Background: a robot claw grips flat parts between two hard fingertips, each faced with two soft pads side by side.

- Seat: the flat end of a fingertip, 25 mm long and 10 mm wide. A groove 2 mm wide must stay open along its middle.
- The seat slopes 12° away from the part toward the nose, measured from the finger's own line.
- At its rear end the fingertip steps 2.3 mm toward the part. The pad must continue that edge.
- As the claw opens from 0 to 86 mm, the finger's line changes its lean toward the part from about 20° to 5°. The pad must touch first at every opening.
- Force: up to 85 N on each pad.
- Oily metal parts; high friction wanted.
- The pads are glued to the seat; worn ones are replaced.
- 600 a year.

The finger leans by 5° to 20°, so no flat face would meet the part squarely at every opening. I give the pad a rounded crest instead. Its gripping side starts level with the fingertip's edge, parallel to the finger's line, then turns away by 29° toward the nose over a radius of 12 mm. At any lean between 0° and 29° the part touches that curve, and the range of 5° to 20° lies well inside.

With the seat sloping away, the pad becomes a wedge: about 2.4 mm thick at the rear and 5 mm under the crest, where the rubber must give. It ends just past the nose, so the metal tip does not touch first.

Each pad is 4 mm wide, which leaves the 2 mm groove on a 10 mm fingertip. The profile is the same through its width, so it is laser-cut from 4 mm NBR sheet. NBR stands the oil, and one shape serves both sides of both fingers.

The part in build123d (millimetres):

```python
"""Tip pad. The origin is the pivot on which the fingertip turns; x runs along the finger's line toward the nose, and the gripped part lies toward -y.
The seat's rear end is at x = 26, y = -4.7. The pad's width runs along z."""

import math
from collections import namedtuple
from build123d import *

WORLD = Location()
Metric = namedtuple("Metric", "pitch clear head cbore key")
METRIC = {2: Metric(0.4, 2.4, 3.8, 4.4, 1.5), 2.5: Metric(0.45, 2.9, 4.5, 5, 2), 3: Metric(0.5, 3.4, 5.5, 6, 2.5),
          4: Metric(0.7, 4.5, 7, 8, 3), 5: Metric(0.8, 5.5, 8.5, 10, 4), 6: Metric(1, 6.6, 10, 11, 5),
          8: Metric(1.25, 9, 13, 15, 6), 10: Metric(1.5, 11, 16, 18, 8), 12: Metric(1.75, 13.5, 18, 20, 10), 16: Metric(2, 17.5, 24, 26, 14)}
Seat = namedtuple("Seat", "plane d depth cored lead", defaults=(0, 0))  # round pocket or bore; cored: the hole that is there before; lead: its chamfer
Spigot = namedtuple("Spigot", "plane d depth around")  # a round boss that is left standing in a wider circle
Pocket = namedtuple("Pocket", "plane corners depth")  # corners: (x, y) or (x, y, radius)
Rebate = namedtuple("Rebate", "plane corners depth")  # what lies outside the corners is cut away
Bevel = namedtuple("Bevel", "plane corners size")  # a chamfer round the outside of the corners
Groove = namedtuple("Groove", "plane size width depth")  # runs round an oblong: size is the x, y and corner radius of its middle line


def polar(r, angle, centre=(0, 0)):
    return centre[0] + r * math.cos(math.radians(angle)), centre[1] + r * math.sin(math.radians(angle))


def grid(x, y, centre=(0, 0)):
    return [(centre[0] + i * x / 2, centre[1] + j * y / 2) for i, j in ((1, 1), (-1, 1), (-1, -1), (1, -1))]


def oblong(x, y, r, centre=(0, 0)):
    return [(*p, r) for p in grid(x, y, centre)]


def outline(corners, plane=Plane.XY):
    """A polygon whose corners (x, y, radius) are rounded."""
    with BuildSketch(plane) as sketch:
        Polygon(*[c[:2] for c in corners], align=None)
        for x, y, r in (c for c in corners if len(c) == 3):
            fillet(sketch.vertices().sort_by_distance((x, y, 0))[0], r)
    return sketch.sketch


def turned(profile, frame=WORLD, mode=Mode.ADD):
    """Revolves a half section of (diameter, z) or (diameter, z, corner radius) about the frame's z."""
    section = outline([(c[0] / 2, *c[1:]) for c in profile], Plane(frame * Rot(90, 0, 0)))
    revolve(section, Axis(frame.position, Plane(frame).z_dir), mode=mode)


def machine(*features):
    """Cuts holes, seats and pockets into the part that is being built."""
    for f in features:
        if isinstance(f, Pocket):
            extrude(outline(f.corners, f.plane), -f.depth, dir=f.plane.z_dir, mode=Mode.SUBTRACT)
        elif isinstance(f, Rebate):
            extrude(outline(grid(1000, 1000), f.plane) - outline(f.corners, f.plane), -f.depth, dir=f.plane.z_dir, mode=Mode.SUBTRACT)
        elif isinstance(f, Bevel):
            foot, rise = f.plane.offset(-f.size), f.plane.z_dir * f.size
            add(Solid.extrude(outline(grid(1000, 1000), foot).face(), rise) - Solid.extrude_taper(outline(f.corners, foot).face(), rise, 45), mode=Mode.SUBTRACT)
        elif isinstance(f, Groove):
            x, y, r = f.size
            outer, inner = (outline(oblong(x + w, y + w, r + w / 2), f.plane) for w in (f.width, -f.width))
            extrude(outer - inner, -f.depth, dir=f.plane.z_dir, mode=Mode.SUBTRACT)
        elif isinstance(f, Seat) and f.lead:
            turned([(0, -f.depth), (f.d, -f.depth), (f.d, -f.lead), (f.d + 2 * f.lead, 0), (0, 0)], f.plane.location, Mode.SUBTRACT)
        elif isinstance(f, Spigot):
            turned(ring(f.around, f.d, -f.depth, 0), f.plane.location, Mode.SUBTRACT)
        elif isinstance(f, Seat):
            with Locations(f.plane):
                Cylinder(f.d / 2, f.depth, align=(Align.CENTER, Align.CENTER, Align.MAX), mode=Mode.SUBTRACT)
        else:
            with Locations(f.plane), Locations(*f.spots):
                top = (Align.CENTER, Align.CENTER, Align.MAX)
                Cylinder(f.d / 2, f.depth, align=top, mode=Mode.SUBTRACT)
                if f.kind == "tap":
                    pitch = METRIC[f.d].pitch
                    Cylinder((f.d - pitch) / 2, f.depth + 3 * pitch, align=top, mode=Mode.SUBTRACT)
                elif f.kind == "sunk":
                    Cone(0, f.head[0] / 2, f.head[0] / 2, align=top, mode=Mode.SUBTRACT)
                elif f.head:
                    Cylinder(f.head[0] / 2, f.head[1], align=top, mode=Mode.SUBTRACT)


def ring(outside, inside, z0, z1, edge=0):
    """Half section of a plain ring, its outer edges chamfered."""
    if not edge:
        return [(inside, z0), (outside, z0), (outside, z1), (inside, z1)]
    return [(inside, z0), (outside - 2 * edge, z0), (outside, z0 + edge), (outside, z1 - edge), (outside - 2 * edge, z1), (inside, z1)]


def flat_piece(corners, thickness, *features):
    with BuildPart() as piece:
        extrude(outline(corners), thickness, dir=(0, 0, 1))
        machine(*features)
    return piece.part


TIP_Y = 5
TIP_L = 51
TIP_R, TIP_STEP, TIP_SLOPE, TIP_SEAT_L, TIP_GROOVE = 7, (26, -4.7), 12, 25, 2
TIP_NOSE, TIP_PAD_T = polar(TIP_SEAT_L, TIP_SLOPE, TIP_STEP), TIP_Y - TIP_GROOVE / 2
TIP_PAD = [polar(0.4, TIP_SLOPE, TIP_STEP), (TIP_STEP[0] + 0.4, -TIP_R), (TIP_L - 9, -TIP_R, 12), (TIP_L + 2.4, -0.7, 1), TIP_NOSE]

result = flat_piece(TIP_PAD, TIP_PAD_T)
```
